- A drone's nylon blade swings on a steel screw with a 6 mm shoulder. This part lines the eye of the blade.
- 960 a year, two on each of four rotors.
- Pull along the blade: 1.1 kN in hover, 2.5 kN at most.
- The eye is 8 mm thick, with a moulded boss 17 mm across around it. The nylon is moulded round this part.
- A nylon washer lies on each face of the eye.
- Motion: about 94 degrees to either side when folding, and small swings in flight.
- Spray and fertiliser get in, and nobody will lubricate it.

On a bare 6 mm screw the nylon would bear up to 2,500 / (6 x 8) = 52 MPa, and the hole could creep oval. A bush of 9 mm outside diameter brings this down to 2,500 / (9 x 8) = 35 MPa. It still leaves 4 mm of nylon round it in the boss.

I turn it from 303 stainless, which cuts well and resists the spray better than plain steel.

The bore is 6.1 mm, so the blade swings freely on the shoulder with 0.1 mm of play. The wall is 1.45 mm, stiff enough to stay round while nylon shrinks onto it.

At 8 mm it is as long as the eye is thick. Its ends are flush with the nylon, and the washers on both sides keep it from creeping out.

The model, in CadQuery:

```python
"""Blade bush."""

import cadquery as cq

PIVOT_D = 6
EYE_D = 9
EYE_BORE = PIVOT_D + 0.1
EYE_L = 8

result = (
    cq.Workplane("XY", origin=(0, 0, -EYE_L / 2))
    .circle(EYE_D / 2)
    .circle(EYE_BORE / 2)
    .extrude(EYE_L)
)
```
